- Passes the blow from a robot elbow that overruns its travel to a crushable tube, either way.
- Heights are from the fixed steel flange it lies on; angles from its own middle.
- Inside: a steel body, radius 57.5, 10 mm high.
- Outside: the turning link's wall, radius 73.5 along its channel and 78.5 below that. Nothing may pass radius 73.5, because a lip seal is slid over at assembly.
- The link's channel lies between radii 51.3 and 73.5, from 15 to 23 mm high. The aluminium dog that strikes has R6.2 corners.
- Crush tubes: one each side, 25 mm long, with a Ø5 × 8 spigot. Each axis is at radius 65, 7 mm high, and square to the radius at ±30°, which halves the tube's length.
- Crush force 17 kN.
- Greased; moves only in a crash.
- Yearly need: 150.

Two levels have to be joined: the link strikes high, the tubes sit low. So the part is a foot with a head on top, milled in one piece from phosphor bronze, which slides on steel and aluminium without seizing.

The foot is 14.5 mm high. Its ends are cut square to the tubes, 12.5 mm short of the ±30° radii, so a tube is loaded straight along its axis. Each end has a hole for the spigot, 9 mm deep.

The head spans ±16° and reaches in over the steel body to radius 51.8, for more contact. Its corners have the striking dog's 6.2 mm radius. The blow drives the head against the outer wall, so the outer corner nests; the inner one stands 0.5 mm off its wall and does not bear. That leaves 15.7 × 7.5 = 118 mm² to take the blow, 17,000 / 118 = 144 MPa on the aluminium. Shear between head and foot is 17,000 / 560 = 30 MPa.

Play is about 0.1 mm where the part is guided: the foot's inner side on the steel body, the head's outer side on the channel's wall. The head's upper outer edge is chamfered 1 mm for the seal's lip. So is the foot's: about 12 mm of it lies bare on each side of the head, and a sharp edge there can cut the lip. Under the head this chamfer would notch the root, so the head starts 2 mm down in the foot and fills it. Where the head reaches in, it still clears the steel body by 12.5 - 10 = 2.5 mm.

The model, in CadQuery:

```python
"""Medium sliding dog."""

import math
import cadquery as cq

BODY, FLANGE, M = 115, 147, 5
STOP_T, RISE = 14, 8
BUFFER_LENGTH, BUFFER_CIRCLE = 25, 65
STOP_HALF = 30
SLIDER_HALF, SLIDER_PLAY, TRACK_CORNER = 16, 0.5, 6.2  # of the sliding dog's head, in its track
GUIDE_PLAY = 0.1  # the reducer's body guides the sliding dog on the inside, the track's wall on the outside
BUFFER_SPIGOT = 8
STOP_EDGE = 1


def polar(radius, angle):
    return radius * math.cos(math.radians(angle)), radius * math.sin(math.radians(angle))


def sector(r0, r1, half0, half1, z):
    """A part of a ring, so many degrees to each side of +x at its inner and outer radius."""
    return (
        cq.Workplane("XY", origin=(0, 0, z))
        .moveTo(*polar(r0, -half0))
        .lineTo(*polar(r1, -half1))
        .threePointArc((r1, 0), polar(r1, half1))
        .lineTo(*polar(r0, half0))
        .threePointArc((r0, 0), polar(r0, -half0))
        .close()
    )


def stop_end(r):
    """The angle at which the foot's end, square to a buffer, meets a radius."""
    return STOP_HALF - math.degrees(math.asin(BUFFER_LENGTH / 2 / r))


def stop_lead_in(r, top):
    return (
        cq.Workplane("XZ")
        .polyline([(-r + STOP_EDGE, top), (-r - 1, top), (-r - 1, top - STOP_EDGE - 1)])
        .close()
        .revolve(360, (0, 0, 0), (0, 1, 0))
    )


inner, outer = BODY / 2 - TRACK_CORNER, FLANGE / 2  # of the track
neck, top = STOP_T + SLIDER_PLAY, STOP_T + 1 + RISE - SLIDER_PLAY
foot_r, rim_r = BODY / 2 + GUIDE_PLAY, outer - GUIDE_PLAY

foot = (
    sector(foot_r, rim_r, stop_end(foot_r), stop_end(rim_r), 0)
    .extrude(neck)
    .cut(stop_lead_in(rim_r, neck))
)

# starts below the foot's chamfer and fills it, so that the root has no notch
head_z = neck - 2 * STOP_EDGE
head = (
    sector(inner + SLIDER_PLAY, rim_r, SLIDER_HALF, SLIDER_HALF, head_z)
    .extrude(top - head_z)
    .edges("|Z")
    .fillet(TRACK_CORNER)
)

buffer_hole = (
    cq.Workplane("XZ", origin=(BUFFER_CIRCLE, -BUFFER_LENGTH / 2, STOP_T / 2))
    .circle(M / 2)
    .extrude(BUFFER_SPIGOT + 1)
    .rotate((0, 0, 0), (0, 0, 1), STOP_HALF)
)

dog = (
    foot.union(head)
    .cut(stop_lead_in(rim_r, top))
    .cut(buffer_hole)
    .cut(buffer_hole.mirror("XZ"))
)

result = dog
```
